In each wheel gearbox of a robot vacuum, one compound gear takes the motor's speed down and hands it on. It turns on a fixed 2 mm steel pin, between a collar at height 2.0 mm and a lid boss at 11.1 mm above the case's inboard face. The motor's pinion has 10 teeth of module 0.5, shifted +0.3, 13.5 mm away at heights 2.1 to 6.5 mm; this stage must give 4.4 to 1. The next wheel has 45 teeth of module 0.6, shifted -0.3, 17.1 mm away at heights 6.8 to 10.9 mm; its hub below has a tip radius of 5.4 mm. Peak output is 0.046 N m, usual speed about 1,000 rpm. The gearbox gets no grease, and 600,000 gears are needed yearly.

Running dry on a steel pin calls for acetal. Moulding makes both sets of teeth in one piece, so no joint has to carry the torque.

The ratio and the 13.5 mm distance fix 44 teeth on the wheel. A shift of -0.3 matches the motor's pinion. Its tip radius is 11.35 mm, which passes the neighbour's hub with 0.3 mm to spare.

The upper pinion needs 17.1 × 2 / 0.6 - 45 = 12 teeth. They are shifted +0.3, which just avoids undercut. The peak torque gives 0.046 / 0.0036 = 13 N, or about 13 / (4.1 × 0.6 × 0.3) = 18 MPa at the root.

The wheel's teeth end at 6.1 mm, 0.7 mm below the next wheel. A ring pocket 2.2 mm deep leaves a web of 1.8 mm, so the wheel cools evenly and stays round. The bore is 2.2 mm, and end play is 0.3 mm.

The part in CadQuery (millimetres):

```python
"""First gear."""

import math
import cadquery as cq

BACKLASH = 0.1  # modules, off each tooth
SHIFT = 0.3  # profile shift of the pinions
FIRST_MESH = (0.5, 10, 44)
SECOND_MESH = (0.6, 12, 45)
LOWER_GEARS, UPPER_GEARS = (2.1, 6.5), (6.8, 10.9)


def polar(r, degrees):
    return r * math.cos(math.radians(degrees)), r * math.sin(math.radians(degrees))


def gear(module, teeth, start, end, shift=0.0, phase=0.0):
    """Involute teeth of 20 degrees, thinned for backlash; one tooth points at the angle phase."""
    pitch, pressure = module * teeth / 2, math.radians(20)
    base, root, tip = pitch * math.cos(pressure), pitch + module * (shift - 1.25), pitch + module * (shift + 1)

    def involute(r):
        a = math.acos(min(base / r, 1))
        return math.tan(a) - a

    def half(r):
        thickness = (math.pi / 2 + 2 * shift * math.tan(pressure) - BACKLASH) / teeth
        return math.degrees(thickness + involute(pitch) - involute(r))

    flank = max(base, root + 0.3 * module)
    radii = [root, *(flank + (tip - flank) * k / 3 for k in range(4))]
    outline = cq.Workplane("XY", origin=(0, 0, start)).moveTo(*polar(root, phase - half(root)))
    for k in range(teeth):
        middle = phase + 360 * k / teeth
        up, down = ([polar(r, middle + side * half(r)) for r in radii] for side in (-1, 1))
        outline = (
            outline.spline(up[1:], includeCurrent=True)
            .lineTo(*down[-1])
            .spline(down[-2::-1], includeCurrent=True)
        )
        if k < teeth - 1:
            outline = outline.lineTo(*polar(root, middle + 360 / teeth - half(root)))
    return outline.close().extrude(end - start)


def driver(mesh, phase, start, end):
    return gear(mesh[0], mesh[1], start, end, SHIFT, phase)


def driven(mesh, phase, start, end):
    """A wheel that turns a gap toward the bearing phase."""
    return gear(mesh[0], mesh[2], start, end, -SHIFT, phase + 180 / mesh[2])


low, high = LOWER_GEARS
ring_pocket = cq.Workplane("XY", origin=(0, 0, low)).circle(17 / 2).circle(6 / 2).extrude(2.2)
bore = cq.Workplane("XY", origin=(0, 0, low)).circle(2.2 / 2).extrude(UPPER_GEARS[1] - low)

wheel = (
    driven(FIRST_MESH, 0, low, high - 0.4)
    .union(driver(SECOND_MESH, 180, high - 0.4, UPPER_GEARS[1]))
    .cut(ring_pocket)
    .cut(bore)
)

result = wheel
```
